- One of two lengthwise members that carry the load deck and robot arm of a self-driving base. Datum: the middle of its top face, x along it.
- Two steel posts, 40 mm square, are welded under it at x = ±210. They are cut to suit.
- Two cross members, 40 mm wide, are welded to its inner side at x = −75 and 25.
- Three steel pads, 50 × 26 mm, are welded on top at x = −260, 0 and 260.
- A sheet cover lies flat on its top face, held by M5 screws from above at x = ±120 and ±315. They are undone for service.
- Worst load: 500 N, up or down, near the middle.
- Room between the end walls: 780 mm.
- 100 a year.

Posts, cross members and pads are welded to it, so it is mild steel. A stock tube of 40 × 30 × 2 mm needs only sawing and four holes.

Between the posts it spans 420 mm. 500 N in the middle makes 500 × 420 / 4 = 52,500 N mm. With a section modulus of about 2,350 mm³ that is 22 MPa, and the rail bends 0.1 mm.

Its length is 680 mm. The ends run 130 mm past the posts' centres, to carry the outer pads and the cover screws at ±315.

A 2 mm wall would hold only two and a half turns of an M5 thread. The four holes are therefore made for blind rivet nuts: 7 mm, countersunk to 8.2 mm so that the nuts sit flush and the cover lies flat.

CAD program (OpenSCAD, mm):

```openscad
// Long rail. The origin is the middle of the tube, 15 mm below the datum on its top face.

$fn = 96;
eps = 0.01;

POST = 40;
RAIL_HIGH = 30;
TUBE_WALL = 2;
RAIL_LENGTH = 680;
SHELL_SCREWS = [for (x = [120, 315], sx = [-1, 1]) sx * x];  // x along the rail

// Rivet nut, M5
RIVET_NUT_D = 7;
RIVET_NUT_HEAD = 8.2;
RIVET_NUT_LENGTH = 11;


module rounded_rectangle(width, high, r) {
    offset(r = r)
        square([width - 2 * r, high - 2 * r], center = true);
}

module tube_section(width, high) {
    difference() {
        rounded_rectangle(width, high, 2 * TUBE_WALL);
        rounded_rectangle(width - 2 * TUBE_WALL, high - 2 * TUBE_WALL, TUBE_WALL);
    }
}

// The hole for a rivet nut, down from z = 0, with a countersink for its head.
module rivet_nut_hole() {
    rotate_extrude()
        polygon([
            [0, eps],
            [RIVET_NUT_HEAD / 2, eps],
            [RIVET_NUT_HEAD / 2, 0],
            [RIVET_NUT_D / 2, (RIVET_NUT_D - RIVET_NUT_HEAD) / 2],
            [RIVET_NUT_D / 2, -RIVET_NUT_LENGTH],
            [0, -RIVET_NUT_LENGTH]
        ]);
}

module rail() {
    difference() {
        rotate([90, 0, 90])
            linear_extrude(height = RAIL_LENGTH, center = true)
                tube_section(POST, RAIL_HIGH);
        for (x = SHELL_SCREWS)
            translate([x, 0, RAIL_HIGH / 2])
                rivet_nut_hole();
    }
}

rail();
```
